A robot's arm slips on its shoulder shaft when a guest pulls it, and this plate carries the friction torque into the shaft. The shaft is 11.95 mm in diameter with two flats 10.2 mm apart. Friction linings of 30 mm outside and 12.4 mm inside rub on the plate's face, pressed with 560 N. The arm slips at 4 N m, shared by two linings. Disc springs with a 25 mm rim, and the nut that sets them, also bear on such plates, three to a shoulder. The plate must slide along the shaft as the linings wear, with barely any rotary play. Dry indoor air, no lubricant; 600 a year.

The plate is a disc with a two-flat hole. It is 30 mm across, so the lining is backed over its whole face, and the 25 mm spring rim also lands well inside the edge.

The hole decides the quality. It is 12 mm round, to slide on the shaft, and 10.23 mm across the flats, only 0.03 mm over the shaft. That keeps the play to about half a degree. A cut edge alone is not reliable at that fit, so the disc is cut from sheet with the hole undersize, and the hole is then broached.

Each rubbing plate passes 2 N m. On flats with a half-length of 3.1 mm this is about 480 N a side, or some 50 MPa on average at 3 mm thickness, which 304 carries.

Stainless steel needs no coating, which would wear off under the lining and change the friction. Tumbling takes off the burrs.

The model, in FreeCAD:

```python
"""Clutch plate."""

import FreeCAD as App
import Part
from FreeCAD import Vector

SHOULDER_BEARING = (12, 28, 8)
SHAFT_FLATS = 10.2
CLUTCH_D = 30
CLUTCH_PLATE_T = 3


def clutch_hole(stock=0):
    """Broached to 0.03 over the shaft's flats: half a degree of play."""
    width = SHAFT_FLATS + 0.03 - 2 * stock
    hole = Part.makeCylinder(SHOULDER_BEARING[0] / 2 - stock, CLUTCH_PLATE_T)
    flats = Part.makeBox(width, CLUTCH_D, CLUTCH_PLATE_T,
                         Vector(-width / 2, -CLUTCH_D / 2, 0))
    return hole.common(flats)


stock = 0

plate = Part.makeCylinder(CLUTCH_D / 2, CLUTCH_PLATE_T)
plate = plate.cut(clutch_hole(stock))

result = plate
Part.show(result)
```
